Background: a 200 kg cleaning robot has a sliding front bumper. This bracket guides its right half under the chassis and carries two sensors.

Datum: x right from the middle, y rearward from the drive axle (the nose is at -y), z up from the floor.

Requirements:
- Hang from the base plate, whose underside is at z = 145 and which is 6 mm thick.
- Offer a level face at z = 84.4 to a 40 x 52 mm slide pad centred at x = 134, y = -470, and to two M6 guide screws at y = -486 and -460.
- Back up a spring of 14 mm outside diameter on the axis x = 96, z = 79, ending at y = -440, with an M8 pilot screw.
- Hold an M12 switch lying along y at x = 134, z = 122.
- Hold an upright M12 floor sensor at x = 172, y = -480.
- Withstand 500 N rearward at z = 79, the robot's full thrust. It comes on the 10 mm sleeve round the front guide screw, where the bumper ends its travel.
- Wet floors; 1,200 a year.

Everything here hangs on two planes: a level one for the slide and the floor sensor, and an upright one for the spring and the switch. One bend gives both, so I cut the bracket from 5 mm S235 by laser and fold it to an L.

The foot is 76 mm wide and runs forward to y = -496, the pad's front edge. The spring's axis lies below the foot, so a separate tongue, 24 mm wide, hangs down beside it to z = 68. A 6 mm gap keeps the tongue flat while the foot is bent.

At the base plate the upright is 106 mm wide. The 500 N act 66 mm lower, which makes 33 N m; over 106 × 5²/6 = 442 mm³ that is 75 MPa. The tongue carries only the spring. Even if the whole 500 N came on it, 21 mm below its root at z = 100, that would be 10.5 N m over 24 × 5²/6 = 100 mm³, or 105 MPa, under half of S235's yield of 235 MPa.

A 48 mm tenon on the upper edge enters the base plate and sets the position for welding. The guide and pilot holes are tapped in the 5 mm sheet. The sensors pass through 12.5 mm holes and are set with their own nuts. Bare S235 would rust on wet floors, so the bracket is painted with the chassis after welding.

CAD program (OpenSCAD, mm):

```openscad
// Right bumper bracket.

$fn = 96;
eps = 0.01;

BASE_Z = [145, 151];
TENON = 24;
BUMPER_PLATE_Z = [77, 81];
GUIDE_X = 134;
GUIDE_SCREWS = [-486, -460];
GUIDE_Y = -440;
PAD = [40, 52, 3];
SLEEVE = [10, 10.5];  // the screws clamp the sleeves, not the pads
SPRING_X = 96;
SWITCH_Z = 122;
DROP_X = 172;
DROP_Y = -480;
BRACKET_T = 5;
SLEEVE_Z = BUMPER_PLATE_Z[0] - PAD[2] - 0.1;
BUMPER_MID = (BUMPER_PLATE_Z[0] + BUMPER_PLATE_Z[1]) / 2;
PAD_Y = -470;
BRACKET_Z = SLEEVE_Z + SLEEVE[1];

t = [GUIDE_Y, GUIDE_Y + BRACKET_T];
foot = [BRACKET_Z, BRACKET_Z + BRACKET_T];
inner = GUIDE_X - PAD[0] / 2;
top = BASE_Z[0];

function arc(centre, r, from, to, steps = 24) =
    [for (i = [0 : steps]) let (a = from + (to - from) * i / steps) centre + r * [cos(a), sin(a)]];

// Extrudes a profile drawn in (x, z) through the upright plate.
module across_plate(over = 0) {
    translate([0, t[1] + over, 0])
        rotate([90, 0, 0])
            linear_extrude(BRACKET_T + 2 * over)
                children();
}

// Sheet bent at the inside radius BRACKET_T, drawn in (y, z).
module folded() {
    r = BRACKET_T;
    bend = [t[0] - r, foot[1] + r];
    end = PAD_Y - PAD[1] / 2;
    translate([inner, 0, 0])
        rotate([90, 0, 90])
            linear_extrude(DROP_X + 18 - inner)
                polygon(concat(
                    [[t[0], top], [t[1], top]],
                    arc(bend, r + BRACKET_T, 0, -90),
                    [[end, foot[0]], [end, foot[1]]],
                    arc(bend, r, -90, 0)
                ));
}

// seat of the spring
module seat() {
    r = 6;
    across_plate() {
        hull() {
            for (side = [-1, 1])
                translate([SPRING_X + side * (12 - r), BUMPER_MID - 11 + r])
                    circle(r);
            translate([SPRING_X - 12, 100])
                square([24, top - 100]);
        }
        translate([SPRING_X - 12, 100])
            square([inner - SPRING_X + 12 + eps, top - 100]);
    }
}

module plate_hole(d, x, z) {
    across_plate(eps)
        translate([x, z])
            circle(d = d);
}

module foot_hole(d, x, y) {
    translate([x, y, foot[0] - eps])
        cylinder(d = d, h = BRACKET_T + 2 * eps);
}

module right_bumper_bracket() {
    difference() {
        union() {
            folded();
            seat();
            translate([GUIDE_X - TENON, t[0], top - eps])
                cube([2 * TENON, BRACKET_T, BASE_Z[1] - 1 - top + eps]);
        }
        plate_hole(8, SPRING_X, BUMPER_MID);
        plate_hole(12.5, GUIDE_X, SWITCH_Z);
        for (y = GUIDE_SCREWS)
            foot_hole(6, GUIDE_X, y);
        foot_hole(12.5, DROP_X, DROP_Y);
    }
}

right_bumper_bracket();
```
